Between blood tubes, something soft has to close over the needle and stop the drip, then let the needle through again. That is this part.

Datum: its mouth, z = 0, which sits on a flat hub face. The hub offers a neck 2.0 mm across up to z = 1.2, then a barb of 2.5 mm that narrows to 1.9 at its nose, z = 2.8. The needle is 0.9 mm across and its point is at z = 16.9; keep 0.5 mm clear of it. A stopper pushes the closed end down 12.5 mm, leaving 3.2 mm above the nose. It pushes with the floor of a dish 1 mm deep, 6 mm wide at the floor and 8 at the rim. The part must come back by itself and mustn't leave with the stopper. A cover tapers round it from 6.1 mm at z = 0 to 3.9 at its ceiling, z = 19.8.

Vein pressure only; ethylene oxide; no latex. 20 million a year. Our cured rubber doesn't fill 0.5 mm walls.

The wall decides the material. At 0.5 mm, the 48 mm³ of rubber above the nose folds into a bunch 4.5 mm across in the 3.2 mm left; at 0.8 mm some 88 mm³ would spread to 6 mm, the full width of the dish's floor. Cured rubber can't be moulded that thin here, so it is an injection moulded TPE.

The sleeve is 18.5 mm long. Its dome is 1 mm thick and ends inside at z = 17.5, 0.6 mm above the point. The bore widens from 1.3 mm at the dome to 1.6 at the foot of the stem, so the part strips off its core pin. Feeding through the dome keeps that slender pin centred.

At the mouth a 1.7 mm bead stretches 18% on the neck, where it seals and hooks behind the barb. The bell above it is 3.1 mm across and keeps the 0.5 mm wall. Return and resealing need tests on aged parts.

The part in build123d (millimetres):

```python
"""Sleeve."""

from math import radians, tan
from build123d import *

LEAD_IN, EDGE_R, DRAFT = 0.2, 0.3, 0.5
NECK_D = 2.0
NECK_LEN = 1.2
SLEEVE_D, DOME_D, SLEEVE_LEN = 2.6, 2.3, 18.5
BELL_D, BELL_LEN, FLARE_LEN = 3.1, 2.9, 1.4  # the swell over the barb
SLEEVE_WALL, DOME_T = 0.5, 1.0  # thin, so that it folds down the cannula
BEAD_BORE = 1.7  # as moulded; stretched over the neck


def turned(points):
    """A solid of revolution about z from (diameter, z) points."""
    with BuildPart() as body:
        with BuildSketch(Plane.XZ):
            Polygon(*[(d / 2, z) for d, z in points], align=None)
        revolve(axis=Axis.Z)
    return body.part


def rims(body, *places):
    """The round edges at these (diameter, z) places."""
    return [edge for edge in body.edges().filter_by(GeomType.CIRCLE) for d, z in places
            if abs(2 * edge.radius - d) < 0.01 and abs(edge.arc_center.Z - z) < 0.01]


def spread(length):
    """What the draft adds to a diameter over this length."""
    return 2 * length * tan(radians(DRAFT))


dome_z, blind_z, stem_z = SLEEVE_LEN - DOME_D / 2, SLEEVE_LEN - DOME_T, BELL_LEN + FLARE_LEN
wall = [(BELL_D - spread(BELL_LEN), BELL_LEN), (SLEEVE_D, stem_z)]
with BuildPart() as sleeve:
    # Bell, stem and dome
    add(turned([(0, 0), (BELL_D, 0), *wall, (DOME_D, dome_z), (0, dome_z)]))
    fillet(rims(sleeve, (BELL_D, 0)), EDGE_R)
    with Locations((0, 0, dome_z)):
        Sphere(DOME_D / 2, arc_size1=0, align=None)
    # Blind bore; the bead at its mouth seals on the neck and hooks behind the barb
    add(turned([(0, 0), (NECK_D + LEAD_IN, 0), (BEAD_BORE, EDGE_R), (BEAD_BORE, NECK_LEN - LEAD_IN),
                *[(d - 2 * SLEEVE_WALL, z) for d, z in [(BELL_D, NECK_LEN), *wall, (DOME_D, blind_z)]],
                (0, blind_z)]), mode=Mode.SUBTRACT)
    fillet(rims(sleeve, (DOME_D - 2 * SLEEVE_WALL, blind_z)), LEAD_IN)

result = sleeve.part
```
